- Spur gear on a wheel axle, one of five in a row that link three axles on each side of a crawler.
- Mates: identical tooth systems, module 1, 61 teeth, 20°, at 61 mm centres.
- Axle: 12 mm, with a 4 × 4 × 6 key.
- Along the axle, from the housing wall: a bearing is flush with the wall at 0, its inner ring 17.1 mm across. The axle's collar, 16 mm across, stands at 7 mm.
- The mating teeth lie from 0.5 to 7 mm.
- The gear room's wall is at 32.5 mm radius.
- Peak torque 6.3 N m, either way, when one wheel has all the grip.
- Runs in a dry, greased room. 900 a year.

At 6.3 N m the teeth carry 6.3 / 0.0305 = 207 N. With 6.5 mm of face and a form factor of 0.42, that is 76 MPa at the root. 42CrMo4 takes it without a hardening step that would distort the bore. The blank is turned and reamed, then hobbed, and the keyway is broached.

The width follows from the room: the teeth fill 0.5 to 7 mm and stay clear of the wall. A 17 mm hub stands 0.3 mm further in. It can touch only the bearing's inner ring, which turns with it, and 0.2 mm of play remains there. The bore is 12.02 mm, to slide on with the key in place. Each tooth is thinned by 0.08 mm for backlash, because five gears on fixed centres cannot be adjusted. The tips reach 31.5 mm, 1 mm inside the wall.

The part in FreeCAD (millimetres):

```python
"""Axle gear."""

import math
import FreeCAD as App
import Part
from FreeCAD import Vector

SIDES = (-1, 1)
GEAR_FLOOR = 42.5
SPUR_M, SPUR_Z, SPUR_Y, BACKLASH = 1, 61, (43, 49.5), 0.08
GEAR_PLAY = 0.2


def tooth_flank(module, teeth, backlash):
    """(radius, half angle) up one involute flank of a 20 degree tooth, from the root to the tip."""
    pressure, pitch = math.radians(20), module * teeth / 2
    base, root, tip = pitch * math.cos(pressure), pitch - 1.25 * module, pitch + module
    involute = lambda a: math.tan(a) - a
    half = lambda r: (math.pi * module / 2 - backlash) / (2 * pitch) + involute(pressure) - involute(math.acos(base / r))
    return [(r, half(r)) for r in (root, (root + tip) / 2, tip)]


def gear_outline(module, teeth):
    """Involute gear with a tooth on +x."""
    rise, step, edges = tooth_flank(module, teeth, BACKLASH), 2 * math.pi / teeth, []
    at = lambda r, a: Vector(r * math.cos(a), r * math.sin(a), 0)
    for k in range(teeth):
        up, down = ([at(r, k * step + way * a) for r, a in rise] for way in SIDES)
        edges.append(Part.Arc(*up).toShape())
        edges.append(Part.Arc(up[-1], at(rise[-1][0], k * step), down[-1]).toShape())
        edges.append(Part.Arc(*reversed(down)).toShape())
        edges.append(Part.Arc(down[0], at(rise[0][0], (k + 0.5) * step), at(rise[0][0], (k + 1) * step - rise[0][1])).toShape())
    return Part.Face(Part.Wire(edges))


def teeth_between(module, teeth, low, high):
    face = gear_outline(module, teeth).translated(Vector(0, 0, low))
    return face.extrude(Vector(0, 0, high - low))


def plain(d, depth, top, lead):
    """Through hole down from the top with a lead-in."""
    hole = Part.makeCylinder(d / 2, depth, Vector(0, 0, top - depth))
    return hole.fuse(Part.makeCone(d / 2, d / 2 + lead, lead, Vector(0, 0, top - lead)))


def block(x0, x1, y0, y1, z0, z1):
    return Part.makeBox(x1 - x0, y1 - y0, z1 - z0, Vector(x0, y0, z0))


low, high = (y - GEAR_FLOOR for y in SPUR_Y)
gear = teeth_between(SPUR_M, SPUR_Z, low, high)
gear = gear.fuse(Part.makeCylinder(17 / 2, high - GEAR_PLAY, Vector(0, 0, GEAR_PLAY))).removeSplitter()
gear = gear.cut(plain(12.02, high, high, 0.5))
gear = gear.cut(block(0, 7.8, -2, 2, 0, high))  # DIN 6885 keyway

result = gear.removeSplitter()
Part.show(result)
```
